Crews slide a camera head onto the drone from the front and must be able to trust it. This is the receiver on the drone's side; 60 a year.

Datum: pan axis, underside of this part; +x port, +y back.

- Below: four M4 screws at x = ±29, y = -28 and 42. They come up through spacers 9 mm high and 8 mm across, on which this part stands.
- The head's foot: underside at z = 23, rear wall at y = 42. Its dovetail is 6 mm deep and 38 mm wide at the bottom, with 45° flanks.
- To starboard a separate jaw, y = -28 to 16, grips the dovetail. An M5 screw pulls it at y = 0, z = 13, and it hooks under this part's edge at x = -26.
- A sprung catch, M6 x 10, points to starboard at y = 25.5, z = 28; its 3 mm pin enters the foot at x = 25.
- A contact block, 20 x 6.5 mm, faces the foot's rear wall at z = 30.5.

At worst the head tips with 47 N m.

One milled block of aluminium keeps bed, fixed jaw, backstop and catch true to each other.

The port jaw is solid with the bed, so only one side has to move. Its flank overhangs at 45° and is 5.5 mm thick at the root. Its top stops 0.3 mm below the head's foot, so the dovetail's bottom seats on the bed first. The jaw ends at y = 31, where the dovetail cutter must stop.

Behind, a backstop 25 mm wide and 4.5 mm thick ends the slide and holds the contacts, so they meet as the foot arrives. A 10 x 11 mm post beside the jaw carries the catch's thread.

The M4 threads sit in a 7 mm base that reaches out to 70 x 84 mm. It is cut back to starboard so that the loose jaw can reach under the edge. The block is hollowed from below to a 2 mm roof, with a window through the bed, but keeps a solid lug round the M5 thread.

The model, in CadQuery:

```python
"""Adapter. The gimbal's shoe slides in from the front, between the fixed jaw and the loose one, until it meets the backstop and its contacts; the catch then drops in."""

import math
import cadquery as cq

ADAPTER_Y = 7
ADAPTER_BASE = (70, 84)
ADAPTER_BASE_T = 7
ADAPTER_POSTS = (58, 70)
ADAPTER_BLOCK, ADAPTER_H, ADAPTER_CORNER, ADAPTER_STEP, ADAPTER_BLEND = (52, 70), 23, 6, (1.2, 12), 4.2
SHOE_DOVETAIL, SHOE_DOVETAIL_H, DOVETAIL_LAND = 38, 6, 1.5  # 38 dovetail with 45 degree flanks (Arca type)
ADAPTER_BED, ADAPTER_TOE, ADAPTER_LIP = ADAPTER_H - SHOE_DOVETAIL_H, SHOE_DOVETAIL / 2 + DOVETAIL_LAND, 5
ADAPTER_ROOF, ADAPTER_POCKET, ADAPTER_WINDOW, BACKSTOP = ADAPTER_BED - 2, (46.5, 65), (26, 52), (25, 4.5, ADAPTER_H + 13)
JAW_THREAD = 10
JAW_SCREW = (0, 13)
JAW_HOOK = (3, 2.5)
CONTACT_SIZE = (20, 6.5)
CONTACT_Z = 7.5
LATCH_D = 6
LATCH_THREAD = 10
LATCH_POST = 11
SHOE_LATCH_AT = (25.5, 25.5, 5)  # the end of its thread
COLUMN_L = 56
COLUMN_Y = 14
COLUMN_BACK = COLUMN_Y + COLUMN_L / 2


def block_at(x, y, z, width, length, height):
    """A box standing on z, its middle at x, y."""
    return cq.Workplane("XY", origin=(x, y, z)).box(width, length, height, centered=(True, True, False))


def rounded(x, y, width, length, height, radius):
    return block_at(x, y, 0, width, length, height).edges("|Z").fillet(radius)


def adapter_block(height, ahead=0.0):
    block = block_at(0, ADAPTER_Y - ahead / 2, 0, ADAPTER_BLOCK[0], ADAPTER_BLOCK[1] + ahead, height)
    return block.edges("|Z").chamfer(ADAPTER_CORNER)


def jaw_pocket():
    """The pocket around the boss of the jaw's screw, with the round corners that a mill leaves."""
    radius, boss = 7, 5
    left = JAW_HOOK[0] - half
    right = left + ADAPTER_POCKET[0]
    front, back = ADAPTER_Y - ADAPTER_POCKET[1] / 2, ADAPTER_Y + ADAPTER_POCKET[1] / 2
    boss_x, boss_y = -half + JAW_THREAD - boss, JAW_SCREW[0]
    reach = boss + ADAPTER_BLEND
    run = left + ADAPTER_BLEND - boss_x
    rise = math.sqrt(reach**2 - run**2)
    touch_x, touch_y = boss_x + run * boss / reach, rise * boss / reach
    return (
        cq.Workplane("XY")
        .moveTo(right - radius, back)
        .lineTo(left + radius, back)
        .tangentArcPoint((left, back - radius), relative=False)
        .lineTo(left, boss_y + rise)
        .tangentArcPoint((touch_x, boss_y + touch_y), relative=False)
        .tangentArcPoint((touch_x, boss_y - touch_y), relative=False)
        .tangentArcPoint((left, boss_y - rise), relative=False)
        .lineTo(left, front + radius)
        .tangentArcPoint((left + radius, front), relative=False)
        .lineTo(right - radius, front)
        .tangentArcPoint((right, front + radius), relative=False)
        .lineTo(right, back - radius)
        .tangentArcPoint((right - radius, back), relative=False)
        .close()
        .extrude(ADAPTER_ROOF)
    )


half, lip, ear = ADAPTER_BLOCK[0] / 2, ADAPTER_TOE - ADAPTER_LIP, ADAPTER_BASE[1] - ADAPTER_POSTS[1]
post_x, post_y, post_z = SHOE_LATCH_AT
jaw_end = post_y + LATCH_POST / 2
backstop_y = COLUMN_BACK + BACKSTOP[1] / 2
post_mid = post_x + LATCH_THREAD / 2

blends = [(-BACKSTOP[0] / 2, COLUMN_BACK), (BACKSTOP[0] / 2, COLUMN_BACK), (half, jaw_end), (half, jaw_end - LATCH_POST)]
adapter = (
    adapter_block(ADAPTER_H - 0.3, ADAPTER_STEP[0])
    .union(block_at(0, backstop_y, 0, *BACKSTOP[:2], ADAPTER_H - 0.3))
    .union(block_at(post_mid, post_y, 0, LATCH_THREAD, LATCH_POST, ADAPTER_H - 0.3))
    .edges("|Z")
    .filter(lambda e: any(math.dist((e.Center().x, e.Center().y), p) < 0.01 for p in blends))
    .fillet(ADAPTER_BLEND)
)

# step across the front
step = block_at(0, -ADAPTER_BASE[1] / 2, ADAPTER_STEP[1], *ADAPTER_BASE, ADAPTER_H)
adapter = adapter.cut(step.cut(adapter_block(2 * ADAPTER_H)))

dovetail = (
    cq.Workplane("XZ")
    .polyline([(-40, ADAPTER_BED), (ADAPTER_TOE, ADAPTER_BED), (lip, ADAPTER_BED + ADAPTER_LIP), (lip, ADAPTER_H), (-40, ADAPTER_H)])
    .close()
    .extrude(60, both=True)
)
adapter = adapter.cut(dovetail)

# the fixed jaw ends where the cutter of its flank must stop
adapter = adapter.cut(block_at(0, jaw_end + ADAPTER_BASE[1] / 2, ADAPTER_BED, *ADAPTER_BASE, ADAPTER_H))
adapter = adapter.union(block_at(0, backstop_y, 0, *BACKSTOP))
adapter = adapter.union(block_at(post_mid, post_y, 0, LATCH_THREAD, LATCH_POST, ADAPTER_H + post_z + LATCH_POST / 2))

# two bars with the ears; the loose jaw reaches down between them
notch = ADAPTER_POSTS[1] - ear
post_notch = jaw_end - LATCH_POST - ADAPTER_Y + notch / 2
base = (
    rounded(0, ADAPTER_Y, *ADAPTER_BASE, ADAPTER_BASE_T, 6)
    .cut(rounded(-half - 10, ADAPTER_Y, 20, notch, ADAPTER_BASE_T, ADAPTER_BLEND))
    .cut(rounded(half + 10, jaw_end - LATCH_POST - post_notch / 2, 20, post_notch, ADAPTER_BASE_T, ADAPTER_BLEND))
)
adapter = adapter.union(base)

adapter = adapter.cut(jaw_pocket())
adapter = adapter.cut(rounded(0, ADAPTER_Y, *ADAPTER_WINDOW, ADAPTER_BED, 7))

# the opening for the block of contacts through the backstop
contact_window = (
    cq.Workplane("XZ", origin=(0, COLUMN_BACK, ADAPTER_H + CONTACT_Z))
    .slot2D(*CONTACT_SIZE)
    .extrude(BACKSTOP[1] + 1, both=True)
)
adapter = adapter.cut(contact_window)

holes = cq.Workplane("XY", origin=(0, ADAPTER_Y, 0)).rarray(*ADAPTER_POSTS, 2, 2).circle(2).extrude(ADAPTER_H)  # M4
adapter = adapter.cut(holes)

jaw_hole = cq.Workplane("YZ", origin=(-half, *JAW_SCREW)).circle(5 / 2).extrude(JAW_THREAD + 2)  # M5, through into the pocket
adapter = adapter.cut(jaw_hole)

latch_hole = cq.Workplane("YZ", origin=(post_x, post_y, ADAPTER_H + post_z)).circle(LATCH_D / 2).extrude(LATCH_THREAD)  # M6
adapter = adapter.cut(latch_hole)

result = adapter
```
